This is the front of a see-through desk cube on whose lid a loose 9.5 mm ball rolls. It closes the case, stops the ball and carries the front edge of a removable floor. Sizes are in mm from the middle of its bottom edge, on the table: x across, y up.

- Side walls: inner faces at x = ±33, outer at ±35. Each has a finger from y = 19.15 to 57.85 that reaches 2 past this wall's inner face.
- Shelf: underside at y = 66, 2 thick, with tabs 10 wide at x = ±25 that reach 2 past the inner face.
- Floor: a tongue 56 wide and 0.9 thick, underside at y = 1.1, reaching 1 past the inner face. It must slide in and out, and leave this wall's outer face whole.
- All walls end at y = 80.
- Load from the tongue: 0.7 N, or 15 N when the cube lands hard on one edge.
- Indoor use; 20 a year; no moulds.

The inside must stay visible and there is no mould, so the wall is laser-cut from 2 mm clear acrylic. At that thickness the side walls' fingers and the shelf's tabs end flush with its outer face.

The outline is 70 x 80 mm. A recess 2 mm deep and 39 mm high in each edge takes a finger with 0.15 mm of play above and below. The shelf's slots are 10.3 x 2.3 mm. Cement holds on the faces that touch, so this play doesn't weaken the joint.

The tongue needs a slot that leaves the outer face whole, so it is milled blind from inside: 1.5 mm high and 1.2 mm deep, with 0.8 mm of wall left. Its straight part is 57 mm long, 1 mm more than the tongue.

Below it a 1 mm ledge carries the floor and hangs on those 0.8 mm. With 15 N at 1.6 mm from their middle they see 24 N mm over 6 mm³, about 4 MPa before the notch effect. This is the wall's most delicate spot.

CAD program (FreeCAD, mm):

```python
"""Front wall. It reaches the table; the other three stand on the floor. z = 0 is its inner face."""

import FreeCAD as App
import Part
from FreeCAD import Vector

WIDTH = 70
HEIGHT = 80
SHEET = 2                           # set to the sheet as measured
FINGER_LOW, FINGER_HIGH = 19, 58    # the side walls' finger lies between these heights
JOINT_PLAY = 0.3                    # of fingers and tabs; the cement holds on the faces beside them, which touch
SHELF_Z = 66                        # underside
TAB = 10
TAB_PITCH = 50
TONGUE = 56
LEDGE, SLOT_H, SLOT_DEPTH, SLOT_PLAY = 1, 1.5, 1.2, 1   # the blind slot for it in the wall's inner face; the play is along it


def wall_outline():
    """The wall's flat: corner fingers and the shelf's two slots."""
    finger = FINGER_HIGH - FINGER_LOW
    flat = Part.makePlane(WIDTH, HEIGHT, Vector(-WIDTH / 2, 0, 0))
    openings = []
    for side in (-1, 1):
        openings.append(Part.makePlane(2 * SHEET, finger, Vector(side * WIDTH / 2 - SHEET, FINGER_LOW, 0)))
        openings.append(Part.makePlane(TAB + JOINT_PLAY, SHEET + JOINT_PLAY,
                                       Vector(side * TAB_PITCH / 2 - (TAB + JOINT_PLAY) / 2, SHELF_Z, 0)))
    return flat.cut(openings)


def slot_outline():
    """The blind slot's flat, with round ends."""
    x = (TONGUE + SLOT_PLAY) / 2
    r = SLOT_H / 2
    low, middle, high = LEDGE, LEDGE + r, LEDGE + SLOT_H
    edges = [
        Part.LineSegment(Vector(-x, low, 0), Vector(x, low, 0)).toShape(),
        Part.Arc(Vector(x, low, 0), Vector(x + r, middle, 0), Vector(x, high, 0)).toShape(),
        Part.LineSegment(Vector(x, high, 0), Vector(-x, high, 0)).toShape(),
        Part.Arc(Vector(-x, high, 0), Vector(-x - r, middle, 0), Vector(-x, low, 0)).toShape(),
    ]
    return Part.Face(Part.Wire(edges))


wall = wall_outline().extrude(Vector(0, 0, SHEET))
wall = wall.cut(slot_outline().extrude(Vector(0, 0, SLOT_DEPTH)))

result = wall
Part.show(result)
```
